- Upper plate and backbone of a bowed squeegee beam behind a floor scrubber. 300 a year.
- Datum: the middle of the rear wall's outer face; distances run forward.
- Rear wall: outer face on a 1,521 mm radius, 28.3° to each side, bowed to the rear.
- Front wall: front face 82 mm ahead on a 2,465 mm radius, 16.5° to each side. A 4 mm rubber blade lies on it and must be covered from above.
- Suction tube, 50 mm outside, passes upright 51 mm ahead.
- Two M10 studs, ±170 mm across and 51 ahead, hang the beam from the machine.
- Castor lugs (±16.7°) and roller brackets (±26.4°, about the rear arc's centre) are fixed on top.
- Detergent and knocks; cleaners lift it off by hand.

Two walls with different bows need a crescent between them. As a flat plate it costs nothing extra to cut by laser, and its rear edge then locates the rolled rear wall for welding.

The rear edge follows the wall's outer face, so the rear blade can stand up behind it. The front edge is on a 2,461 mm radius, 4 mm ahead of the front wall, and so covers the rubber there. That makes the plate 86 mm deep in the middle and about 1,435 wide.

I choose 304, because paint would soon be knocked off and detergent would follow. It is 4 mm thick, ample under an M10 weld stud. The tube's hole is 50.3 mm, a close fit for a tight weld. Hands grip this plate, so brushing breaks the edges by 0.3 mm on both faces. That alone would leave the two rear corners as sharp 42° points, so the laser's outline rounds them to a 2 mm radius. Each end of the rear wall then stands out by 3.5 mm, so I ask that wall's designer to round its upper corners to 6 mm and to brush its end edges. The beam is passivated after welding.

The model, in build123d:

```python
"""Beam top. The origin is on the plate's underside, 6 mm ahead of the datum; y runs forward and z up."""

from build123d import *

HOSE_BORE = 50
EDGE_BREAK = 0.3
BLUNT_R = 2  # corners that a hand meets
BOW_R = 1525
BOW_REAR = -10
BLADE_T = 4
BEAM_T = 4
BOW_Y = BOW_REAR + BOW_R
BEAM_ARC = 28.3
FRONT_R, FRONT_ARC, FRONT_WALL_T, CHANNEL_Y = 2470, 16.5, 5, 71  # the channel's front wall
FRONT_Y = CHANNEL_Y + FRONT_R
PORT_Y = 45
CUT = Mode.SUBTRACT


def holes(d, points):
    with Locations(*points):
        Circle(d / 2, mode=CUT)


def deburred(blank, t, edge):
    """A sheet of thickness t with its cut edges broken on both faces; edge = 0 gives it as the laser leaves it."""
    if not edge:
        return blank
    with BuildPart() as sheet:
        add(blank)
        normals = {}
        for face in sheet.faces():
            for rim in face.edges():
                normals.setdefault(rim, []).append(face.normal_at(rim @ 0.5))
        chamfer([rim for rim, sides in normals.items() if sides[0].dot(sides[-1]) < 0.5 and abs(rim.length - t) > 0.01], edge)
    return sheet.part


def on_bow(arc, radius, z):
    """About the centre of a bowed strip; -y points to the rear."""
    return Rot(0, 0, arc) * Pos(0, -radius, z)


REAR_WALL_R, FRONT_WALL_R = BOW_R - BLADE_T, FRONT_R - FRONT_WALL_T  # the faces that the blades lie on


def beam_plate(front_r, t):
    """Crescent from the rear blade to that radius, with the hole for the suction stub."""
    rear = [(Pos(0, BOW_Y) * on_bow(a, REAR_WALL_R, 0)).position for a in (-BEAM_ARC, 0, BEAM_ARC)]
    front = [(Pos(0, FRONT_Y) * on_bow(a, front_r, 0)).position for a in (-FRONT_ARC, 0, FRONT_ARC)]
    with BuildPart() as plate:
        with BuildSketch() as plan:
            with BuildLine():
                ThreePointArc(*rear)
                Line(rear[2], front[2])
                ThreePointArc(*front[::-1])
                Line(front[0], rear[0])
            make_face()
            tips = plan.vertices().sort_by(Axis.X)
            fillet([tips[0], tips[-1]], BLUNT_R)  # the rear corners, which brushing alone would leave sharp
            holes(HOSE_BORE + 0.3, [(0, PORT_Y)])
        extrude(amount=t)
    return plate.part


edge = EDGE_BREAK

result = deburred(beam_plate(FRONT_WALL_R - BLADE_T, BEAM_T), BEAM_T, edge)
```
